On very hard ground a tamping rammer's foot can overrun its springs. This part ends that travel softly before metal meets metal.

- It rides on a steel piston rod, 24.9 mm across, against a downward-facing shoulder. The shoulder is 48 mm across, with two flats 40 mm apart. Over the last 2 mm below it the rod widens to 27 mm.
- The part must stay up against the shoulder by itself while the rod shakes 11 times a second.
- It goes on over the rod's free end before assembly.
- The cylinder's head, a flat steel face, lies 74 mm below the shoulder with the springs centred and rises toward it. Travel is counted from there; the standing machine's weight takes up 4 mm of it.
- Normal travel is about 22 mm, so contact must not begin before 45 mm. The springs close solid at 75 mm.
- Load at a hit: about 5 kN beyond what the springs take, now and then.
- Surroundings: warm gear oil and air, in a closed leg.
- Make 1,500 a year.

A plain rubber ring is enough. NBR stands warm oil, and at 70 Shore A it is firm yet yields.

The length follows from the travel: 74 mm less 24 mm of rubber leaves 50 mm before contact, twice the normal swing. Even if a hit squeezes the ring to half its length, travel ends at 62 mm, 13 mm before the springs close.

The bore is 24 mm, so the ring is stretched about 4 percent over the rod and grips it without a clip or glue. Where the rod widens under the shoulder, the soft bore gives; should the ring hang 2 mm low there, contact still begins only at 48 mm. The outside is 48 mm, like the shoulder's round part. Between its flats the shoulder backs about 1,180 mm² of the ring, on which 5 kN is 4.2 MPa.

With one constant section, the ring is simply cut from extruded tube and needs no mould.

The part in FreeCAD (millimetres):

```python
"""Leg buffer, its lower face at Z = 0; the rod's shoulder meets its upper face, at Z = 24."""

import FreeCAD as App
import Part
from FreeCAD import Vector

FOOT_H = 42
SPIGOT_H = 4
HEAD_T = 18
SPRING_L = 185
SPRING_TRAVEL = 50
BUFFER_BORE = 24
PISTON_T = 20
FORK_D = 48
FORK_BELOW = 32
CRANK_H, THROW, ROD_L = 730, 20, 150
SEAT_H = FOOT_H + SPIGOT_H
PISTON_H = SEAT_H + SPRING_L
HEAD_H = PISTON_H + PISTON_T + SPRING_L
PIN_H = CRANK_H - THROW - ROD_L
BUFFER_H = HEAD_H + HEAD_T + SPRING_TRAVEL
BUFFER_L = PIN_H - FORK_BELOW - BUFFER_H


def ring(bore, outside, height):
    return Part.makeCylinder(outside / 2, height).cut(Part.makeCylinder(bore / 2, height))


result = ring(BUFFER_BORE, FORK_D, BUFFER_L)
Part.show(result)
```
